Please design the static seal between a gripper's cylinder body and its rear flange. Datum: the cylinder's axis, angles seen from the front.

The cylinder's mouth is 93.4 mm across. Bolt holes and cable grooves begin at radius 51.5 and the outside edge is at 62.5. The flange will get a seat 0.8 mm deep to suit your outline: open toward the cylinder, and elsewhere 0.5 mm larger all round, so that squeezed rubber can spread.

Two air passages cross the joint, at 75 and 105°. In the body each is a 3 mm hole at radius 52.5; in the flange, a 3.2 mm wide slot reaching out to a centre at radius 55. The one at 105° carries the other side's air, so it must be sealed from the cylinder as well as from outside. The nearest bolt hole is 9 mm wide, at 90° and radius 56.

Pressure is up to 7 bar, in oily air and coolant mist, 5 to 60 °C. We need 400 a year.

NBR sheet stands the oil and the temperature, and a steel-rule die cuts the whole outline in one stroke.

The sheet is 1 mm thick. In the 0.8 mm seat it is squeezed by 20%.

The ring runs from 94.2 to 100.2 mm, so 3 mm of rubber lies between cylinder and outside, clear of the mouth and of the bolt holes. Two ears 10.6 mm wide reach out to the passages, and radii of 2 mm blend them into the ring.

Each ear has an oblong eye, 4.5 mm wide, between centres at radius 52.5 and 55. It is wider than the 3.2 mm slot, so that squeezed rubber does not close the passage. About 3 mm of rubber remains on each side of the eye, as in the ring.

The part in CadQuery (millimetres):

```python
"""Gasket."""

import math
import cadquery as cq

GASKET_T = 1
GASKET_ID, GASKET_OD = 94.2, 100.2
GASKET_EAR_D = 10.6
GASKET_BLEND_R = 2
GASKET_EYE_W = 4.5  # an ear's oblong hole, which stays wider than the passage when squeezed
CLOSE_PORT_ANGLE = 105
OPEN_PORT_ANGLE = 75
PORT_ANGLES = (CLOSE_PORT_ANGLE, OPEN_PORT_ANGLE)
PASSAGE_R = 52.5  # the 3 mm holes in the body
HOSELESS_R = 55  # the centre at the outer end of the flange's slots


def polar(r, angle):
    return r * math.cos(math.radians(angle)), r * math.sin(math.radians(angle))


def radial_slot(angle, inner_r, outer_r, width):
    """An oblong between two centres on one radius."""
    return (
        cq.Workplane("XY")
        .center(*polar((inner_r + outer_r) / 2, angle))
        .slot2D(outer_r - inner_r + width, width, angle)
        .extrude(GASKET_T)
    )


def gasket_outline():
    """The ring and its two ears."""
    outline = cq.Workplane("XY").circle(GASKET_OD / 2).extrude(GASKET_T)
    for angle in PORT_ANGLES:
        outline = outline.union(radial_slot(angle, 0, HOSELESS_R, GASKET_EAR_D))
    return (
        outline.edges("|Z")
        .filter(
            lambda e: e.Center().y > 1
            and abs(math.hypot(e.Center().x, e.Center().y) - GASKET_OD / 2) < 0.01
        )
        .fillet(GASKET_BLEND_R)
    )


gasket = gasket_outline().cut(cq.Workplane("XY").circle(GASKET_ID / 2).extrude(GASKET_T))
for angle in PORT_ANGLES:
    gasket = gasket.cut(radial_slot(angle, PASSAGE_R, HOSELESS_R, GASKET_EYE_W))

result = gasket
```
